This is the front half of a low warehouse robot's body shell. From the floor midway between the drive wheels, it reaches from the wheels' axle forward to within 498 mm and starts above a bumper whose top is 44 mm up. Two posts 175 mm high carry it 456 mm ahead and 110 to each side; four more, 210 mm high, stand 60 and 190 mm ahead, 298 to each side. Electronics up to 204 mm high reach 317 mm ahead and 291 to each side. The 180 mm wheels, their outer faces at 375 mm, rise by up to 13 mm. A lifting frame with corners moves through the roof, up to 201 mm ahead and to each side. A scanner 50 mm wide stands from 432 to 478 mm ahead, 140 mm up, and must see ahead and to both sides; an aerial with a 12 mm stud goes behind it, and a lamp on each corner. People bump it daily. 800 a year, with little money for tools.

A shell this large at 800 a year suits vacuum forming, which needs only one single-sided tool. The wall is 3 mm ABS, tough enough for bumps, and a router cuts the openings. The shell has about 1.7 times the area of its plan, so 3 mm sheet would thin to 1.8 mm on average. The sheet therefore starts at 5 mm, which leaves about 3; the lower corners come out thinner than drawn.

The shape has to leave the tool: the sides lean in by 3°, the bulges over the wheels by 2°, the raised middle by 20°, and nothing is undercut. The shoulder is at 178 mm. The middle rises to 215, which leaves 8 mm over the electronics.

The wheel arches have a 96 mm radius and reach 196 mm up, so a risen wheel still clears. The roof opening runs to 230 mm ahead and to each side, wider than the frame. A notch 58 mm wide, cut down to 138 mm, frees the scanner, and a 12.5 mm hole takes the aerial. The two lamp windows are 86 × 74 mm.

Six holes over the posts are large enough for steel sleeves, so the screws don't squeeze the plastic.

The model, in build123d:

```python
"""Front cover."""

import functools
import math
from build123d import *

def cos(angle):
    return math.cos(math.radians(angle))


def tan(angle):
    return math.tan(math.radians(angle))


SIDES = (1, -1)  # left and right, or front and rear
CLEAR = {3: 3.4, 4: 4.5, 5: 5.5, 6: 6.6, 8: 9, 10: 11}  # ISO 273, medium
HALF_L, HALF_W, CORNER_R = 488, 365, 135  # at the hem
HEM_Z, SHOULDER_Z, TIER_Z = 45, 178, 215
WALL, DRAFT, SHOULDER_R = 3, 3, 18
SEAM = 2  # between the front and the rear cover
TIER_L, TIER_W, TIER_BOW, TIER_R, TIER_DRAFT, TIER_EDGE = 382, 335, 720, 110, 20, 9  # the raised middle, at its foot
BLEND = 5  # at the foot of the raised middle
ARCH_R, ARCH_Z = 96, 100  # wheel opening, clear of the wheel at its highest
FENDER_R, FENDER_Z, FENDER_Y, FENDER_EDGE, FENDER_DRAFT, FENDER_BLEND = 110, 93, 376, 8, 2, 2
WELL_W, WELL_R = 230, 40  # opening for the lift
WELL_FRONT = 230
NOTCH_X, NOTCH_W, NOTCH_Z, NOTCH_R = 427, 58, 138, 6  # for the scanner
AERIAL_X = 405
AERIAL_STUD = 12
PILLAR_AT = [(456, 110), (456, -110)]  # under each cover's shoulder
RIM_POST_AT = [(x, s * 298) for x in (60, 190) for s in SIDES]  # under each cover's rim
LAMP_Z = 104
LAMP_WINDOW, LAMP_WINDOW_Y = (86, 74, 8), 278  # behind the lens, seen from ahead


def bowed(half_l, half_w, bow, corner):
    """An oblong with bowed ends and round corners."""
    x = half_l - bow + math.sqrt(bow**2 - half_w**2)
    with BuildSketch() as plan:
        with BuildLine():
            for s in SIDES:
                ThreePointArc((s * x, -s * half_w), (s * half_l, 0), (s * x, s * half_w))
                Line((s * x, s * half_w), (-s * x, s * half_w))
        make_face()
        fillet(plan.vertices(), corner)
    return plan.sketch


@functools.cache
def hull(inset, low):
    """The body's skin, or what lies inset within it, from the height low upward."""
    grow = (HEM_Z - low) * tan(DRAFT) - inset
    with BuildPart() as skirt:
        with BuildSketch(Plane.XY.offset(low)):
            RectangleRounded(2 * (HALF_L + grow), 2 * (HALF_W + grow), CORNER_R + grow)
        extrude(amount=SHOULDER_Z - inset - low, taper=DRAFT)
        fillet(skirt.edges().group_by(Axis.Z)[-1], SHOULDER_R - inset)
    grow = inset * tan(TIER_DRAFT) - inset / cos(TIER_DRAFT)
    with BuildPart() as tier:
        add(skirt.part)
        with BuildSketch(Plane.XY.offset(SHOULDER_Z - inset)):
            add(bowed(TIER_L + grow, TIER_W + grow, TIER_BOW + grow, TIER_R + grow))
        extrude(amount=TIER_Z - SHOULDER_Z, taper=TIER_DRAFT)
        fillet(tier.edges().group_by(Axis.Z)[-1], TIER_EDGE - inset)
        shoulder = tier.faces().filter_by(Plane.XY).sort_by(Axis.Z)[-2]
        fillet(shoulder.inner_wires()[0].edges(), BLEND + inset)
    with BuildPart() as fenders:
        with BuildSketch(Plane.XZ):
            with BuildLine():
                arch = CenterArc((0, FENDER_Z), FENDER_R - inset, DRAFT, 180 - 2 * DRAFT)
                foot = (arch @ 0).X + ((arch @ 0).Y - low) * tan(DRAFT)
                Polyline(arch @ 1, (-foot, low), (foot, low), arch @ 0)
            make_face()
        extrude(amount=2 * FENDER_Y, both=True)
        with BuildSketch(Plane.YZ):
            wide = [FENDER_Y - inset - (z - HEM_Z) * tan(FENDER_DRAFT) for z in (0, TIER_Z)]
            Polygon((-wide[0], 0), (wide[0], 0), (wide[1], TIER_Z), (-wide[1], TIER_Z), align=None)
        extrude(amount=2 * FENDER_R, both=True, mode=Mode.INTERSECT)
        fillet([e for e in fenders.edges() if abs(e.center().Y) > TIER_W and e.center().Z > low + 1], FENDER_EDGE - inset)
    with BuildPart() as whole:
        add(tier.part)
        add(fenders.part)
        fillet([e for e in whole.edges(Select.NEW) if e.center().Z > low + 1], FENDER_BLEND + inset)
    return whole.part


def cover(well):
    """What both covers share, formed on one tool: the lift's well, wheel arches, lamp windows and screw holes."""
    with BuildPart() as shell:
        add(hull(0, HEM_Z))
        add(hull(WALL, HEM_Z - 10), mode=Mode.SUBTRACT)
        split(bisect_by=Plane.YZ.offset(SEAM / 2), keep=Keep.TOP)
        with BuildSketch(Plane.XY.offset(SHOULDER_Z)):
            RectangleRounded(2 * well, 2 * WELL_W, WELL_R)
            with Locations(*RIM_POST_AT):
                Circle(CLEAR[6] / 2)
        extrude(amount=TIER_Z, mode=Mode.SUBTRACT)
        with Locations(*[(x, y, SHOULDER_Z) for x, y in PILLAR_AT]):
            Hole(CLEAR[8] / 2, 2 * WALL)
        for side in SIDES:
            with BuildSketch(Plane.XZ.offset(-side * (HALF_W - 5))):
                with Locations((0, ARCH_Z - ARCH_R)):
                    SlotCenterToCenter(2 * ARCH_R, 2 * ARCH_R, rotation=90)
            extrude(amount=-side * 30, mode=Mode.SUBTRACT)
        with BuildSketch(Plane.YZ.offset(HALF_L)):
            with Locations(*[(side * LAMP_WINDOW_Y, LAMP_Z) for side in SIDES]):
                RectangleRounded(*LAMP_WINDOW)
        extrude(amount=-CORNER_R / 2, mode=Mode.SUBTRACT)
    return shell.part


with BuildPart() as front:
    add(cover(WELL_FRONT))
    with BuildSketch(Plane.XY.offset(NOTCH_Z)):
        with Locations((NOTCH_X + NOTCH_W, 0)):
            RectangleRounded(2 * NOTCH_W, NOTCH_W, NOTCH_R)
    extrude(amount=TIER_Z, mode=Mode.SUBTRACT)
    with Locations((AERIAL_X, 0, SHOULDER_Z)):
        Hole(AERIAL_STUD / 2 + 0.25, 2 * WALL)

result = front.part
```
